The first reduction behind a tiny motor: this gear takes the motor's speed down six to one and passes it to the next wheel. It turns freely on a fixed steel pin, 1.2 mm across. Datum: the thrust face behind it, distances forward in mm.
- Motor pinion: 7 teeth, module 0.3, 20°, shift +0.45; axis 7.39 from the pin; from -0.1 to 1.7.
- Next wheel: 42 teeth, module 0.3, 25°, shift -0.4; axis 7.76 from the pin; from 1.5 to 2.7.
- Another gear turns on the same pin, from 2.9 onward.
- Free radius round the pin: 6.7 up to 1.4 forward.
- The motor runs at up to 48,000 rpm and gives 0.63 mN m stalled.
- Greased once, for life; -10 to 45 °C.
- 100,000 a year.

Six to one from 7 teeth needs a wheel of 42. The step to the next wheel is a pinion of 10 teeth on the same hub. Both profile shifts mirror their mates': -0.45 on the wheel, +0.4 on the pinion, which also thickens the pinion's roots.

The wheel is 1.2 mm wide, ends 0.2 mm before the next wheel and is 12.9 mm across, inside the free radius. The pinion is 1.5 mm long and covers the next wheel's full face. In all the gear is 2.7 mm long and floats by 0.1 mm at each end.

Loads are small. Stalled, the pinion's teeth carry 0.63 x 6 / 1.5 = 2.5 N. Speed matters more, up to 8,000 rpm on a plain pin, so I choose acetal for its low friction on steel. The bore has 0.08 mm of play.

It is injection moulded, gated beside the bore in a dimple 0.4 mm deep, so that the gate's stub can't rub on the wall behind.

CAD program (build123d, mm):

```python
"""First gear, along z from the pinion's front end to the rear; the brief's thrust face lies at z = 2.8."""

import math
from build123d import *

FIRST_WHEEL = (0.3, 42, -0.45, 20)
FIRST_PINION = (0.3, 10, 0.4, 25)
TOPPING = 0.15  # modules off the tips of the pinions; their mates' gaps are that much shallower
BACKLASH = 0.2  # modules, half of it off each tooth
BEARING = 0.08  # on the diameter of the gears' bores and journals
GATE_WELL = (1.8, 0.4)  # diameter, depth; it keeps a gate's stub under the face
GATE_R = 3  # from a gear's axis to its gate
FIRST_X = (-2.6, -1.1, 0.1)  # pinion's front end, wheel's front and rear face, counted rearward from a plane 0.2 before the thrust face
PIN = (1.2, 12)  # diameter, length
TOP = (Align.CENTER, Align.CENTER, Align.MAX)


def teeth(module, count, shift, pressure_angle):
    """The outline of an involute spur gear, with a tooth on +x. Each gap ends in one round, tangent to both flanks."""
    angle = math.radians(pressure_angle)
    pitch = module * count / 2
    base = pitch * math.cos(angle)
    tip = pitch + module * (1 + shift - (TOPPING if shift > 0 else 0))
    foot = pitch - module * (0.9 - shift - (TOPPING if shift < 0 else 0))
    start = max(base, foot)
    involute = lambda a: math.tan(a) - a
    lean = lambda r: math.acos(min(base / r, 1))
    thick = (math.pi / 2 + 2 * shift * math.tan(angle) - BACKLASH / 2) / count + involute(angle)
    flank = lambda r: thick - involute(lean(r))
    point = lambda r, a: (r * math.cos(a), r * math.sin(a))
    step = 2 * math.pi / count
    with BuildLine() as tooth:
        for side in (-1, 1):
            Spline([point(r, side * flank(r)) for r in (start + (tip - start) * share for share in (0, 0.1, 0.3, 0.6, 1))])
            if start > foot:
                Line(*(point(r, side * flank(r)) for r in (foot, start)))
        Line(point(tip, -flank(tip)), point(tip, flank(tip)))
        TangentArc(point(foot, flank(foot)), point(foot, step - flank(foot)), tangent=point(-1, flank(foot) - lean(foot)))
    with BuildSketch() as outline:
        make_face([edge.rotate(Axis.Z, 360 * k / count) for k in range(count) for edge in tooth.edges()])
    return outline.sketch


def gate_well():
    """A dimple down from z = 0, in whose floor a point gate lies."""
    d, depth = GATE_WELL
    with BuildPart() as well:
        Cone(d / 2 - 0.1, d / 2, depth, align=TOP)
    return well.part


pinion = FIRST_PINION
wheel = FIRST_WHEEL
places = FIRST_X
bore = PIN[0]

front, middle, rear = places
with BuildPart() as gear:
    extrude(teeth(*pinion), amount=middle - front)
    extrude(Plane.XY.offset(middle - front) * teeth(*wheel), amount=rear - middle)
    with Locations((0, 0, rear - front)):
        CounterSinkHole((bore + BEARING) / 2, (bore + BEARING) / 2 + 0.1, counter_sink_angle=60)
    with Locations((GATE_R, 0, rear - front)):
        add(gate_well(), mode=Mode.SUBTRACT)

result = gear.part
```
